In the wall above an air cylinder, a hardened and ground rod, 15.94 mm across, slides 12 mm at 100 mm/s and needs a guide. Its seat in the anodised aluminium housing is 23 mm across and 8.2 deep, measured up from the cylinder's roof to a shoulder, and an O-ring lies in a 20.4 mm recess just beyond that shoulder, with this part as its lower wall. The piston lands on the roof, so nothing may stand below it. Side load from the rod may reach an estimated 44 MPa at the worst spot, with only grease to help; 400 are needed a year.

A hard rod under high local pressure and thin grease calls for phosphor bronze. It is a plain ring turned from bar, with bore and seat cut in one chucking so that they run true to each other.

The outside is 23.07, a press of 0.07 mm in the seat, so it needs no screw or clip. Pressing closes the bore, so I turn that to 16.04 and expect it to settle near 16.00, which leaves 0.06 mm of play on the rod.

It is 8 mm long. Pushed up to the shoulder, it stays 0.2 mm above the cylinder's roof, out of the piston's way. A 0.5 mm chamfer on the leading outer edge starts it straight, and both ends of the bore are broken by 0.3 mm.

The model, in build123d:

```python
"""Rod bush, leading end up; z = 0 is its lower end, 0.2 mm above the cylinder's roof when fitted."""

from build123d import *

EDGE = 0.3  # broken edges
LEAD = 0.5  # chamfer on the leading outer edge
ROD_D = 16
BUSH_D = 23
BUSH_L = 8
BUSH_PRESS = 0.07
BUSH_BORE_D = ROD_D + 0.04  # as turned: pressing closes it to size


def half_section(points):
    """Half of a turned section, from (diameter, z) corners."""
    with BuildSketch(Plane.XZ) as section:
        with BuildLine():
            Polyline([(d / 2, z) for d, z in points], close=True)
        make_face()
    return section.sketch


outer, bore = BUSH_D + BUSH_PRESS, BUSH_BORE_D
with BuildPart() as bush:
    revolve(half_section([(bore + 2 * EDGE, 0), (outer, 0), (outer, BUSH_L - LEAD), (outer - 2 * LEAD, BUSH_L),
                          (bore + 2 * EDGE, BUSH_L), (bore, BUSH_L - EDGE), (bore, EDGE)]), Axis.Z)

result = bush.part
```
